- Cover the ultrasonic weld where a bundle of electrode foils joins its connector in an LFP cell, so that burrs and loose metal cannot reach the roll below.
- The cover goes on while the tab lies open. Tab and cover are then folded together, once.
- Datum: the centre of the finished fold, whose inner radius is 0.6 mm.
- Above it the bundle, 30 mm wide, runs level for 14 mm under the connector. The connector continues to 18.6 mm.
- Below it the bundle slopes down at 7° and fans out into the roll. The fan ends 22.6 mm away (aluminium) or 23.5 mm away (copper). The next roll starts at 23.6 mm.
- Bundles are 1.14 mm thick in aluminium and 0.78 mm in copper.
- A moulded wall stands 18 mm to one side of the tab's centreline.
- Surroundings: electrolyte, 15 years, no service.
- Each cell has four such tabs, which makes 8,000,000 covers a year.

The weld's exposed face looks into the fold, straight at the foils below. I line the inside of the fold with one strip of adhesive film. The inner radius is 0.6 mm for both metals, whatever the bundle's thickness, so one size serves all four tabs.

PET film insulates and stands the electrolyte. At 0.1 mm it bends easily with the tab, and two layers still leave 1 mm open inside the fold. A plain rectangle die-cut from a roll suits eight million a year.

The strip is 34 mm wide, 2 mm more than the tab on each side, and stays 1 mm clear of the moulded wall. Its upper leg is 16 mm long, so it passes the tab's cut end by 2 mm but stays under the connector.

The lower leg is 23 mm long. On the 7° slope it ends about 22.8 mm from the fold. That covers the aluminium fan and all but 0.7 mm of the copper one, and stops short of the next roll.

The part in CadQuery (millimetres):

```python
"""Tab tape. Stuck over a tab's weld, bundle and root, and folded with them; the origin is the fold's centre."""

import math

import cadquery as cq

FILM = 0.1
TAB_TAPE_W, TAPE_LAP, TAPE_LEG = 34, 16, 23
FOLD_R = 0.6
FOLD_SLOPE = 7


def hairpin(radius, thickness, lap, leg):
    """A fold about the origin, of this inner radius: a level lap above, and a leg that slopes away below."""
    slope = math.radians(FOLD_SLOPE)
    outer = radius + thickness

    def turn_middle(r):
        return -r * math.cos(slope / 2), r * math.sin(slope / 2)

    def leg_point(r, along):
        return (
            along * math.cos(slope) - r * math.sin(slope),
            -along * math.sin(slope) - r * math.cos(slope),
        )

    return (
        cq.Workplane("YZ")
        .moveTo(lap, outer)
        .lineTo(0, outer)
        .threePointArc(turn_middle(outer), leg_point(outer, 0))
        .lineTo(*leg_point(outer, leg))
        .lineTo(*leg_point(radius, leg))
        .lineTo(*leg_point(radius, 0))
        .threePointArc(turn_middle(radius), (0, radius))
        .lineTo(lap, radius)
        .close()
    )


result = hairpin(FOLD_R - FILM, FILM, TAPE_LAP, TAPE_LEG).extrude(TAB_TAPE_W / 2, both=True)
```
